- What it does: forms the bearing of a swinging wheel carrier on a factory robot. Two carriers are rockers and one is a beam; the same piece should serve all three.
- Datum: the pivot axis and the middle of the bearing's length.
- Carriers: a rocker has two 12 mm steel plates, each lying 22 to 34 mm from the middle, one per side. The beam is one 20 mm steel plate across the middle. The piece must join them rigidly.
- Inside: two flanged dry bushes, 25 bore, 28 outside, 21.5 long overall, with flanges 35 across and 1.5 thick, on a fixed 25 mm pin.
- Ends: fixed seats with faces 39.6 mm either side of the middle.
- Room: a stop-pin hole in the plates begins 35 mm from the axis.
- Load up to 4.6 kN across the pin; swing 2.5 degrees each way; dust and drips.
- 900 a year.

Three carriers and one bearing call for a plain sleeve that each plate can slide over and be welded to. I turn it from S235, which welds without trouble to structural plate.

The seats set the length. They stand 79.2 mm apart; two 1.5 mm flanges and 0.1 mm of play at each end leave 76 mm. That also carries the sleeve 4 mm past the rocker's plates, enough for a fillet weld outside.

The bore is 28 H7 for the bushes, and it must still be so after welding, when they are pressed in. H7 allows only 0.021 mm here, and the rocker's welds lie right over the bushes and can shrink the bore by more than that. So I turn it to 27 mm first, and it is bored to 28 H7 after welding, both ends in one setting; the model shows the finished size. Chamfers of 1 mm lead them. At 4.6 kN, shared evenly, the two bushes see 4600 / (2 × 25 × 20) = 4.6 N/mm², which is light for a dry bearing.

With 45 mm outside, the wall is 8.5 mm, which leaves metal behind the bore when the weld heats it. The plate keeps about 12 mm between sleeve and stop-pin hole.

The model, in CadQuery:

```python
"""Pivot boss."""

import cadquery as cq

BOSS_D = 45
BOSS_BORE = 28
BOSS_L = 76

h = BOSS_L / 2
boss = (
    cq.Workplane("XY", origin=(0, 0, -h))
    .circle(BOSS_D / 2)
    .circle(BOSS_BORE / 2)
    .extrude(BOSS_L)
)
boss = boss.faces("<Z or >Z").edges(cq.selectors.RadiusNthSelector(0)).chamfer(1)
boss = boss.faces("<Z or >Z").edges(cq.selectors.RadiusNthSelector(-1)).chamfer(0.5)

result = boss
```
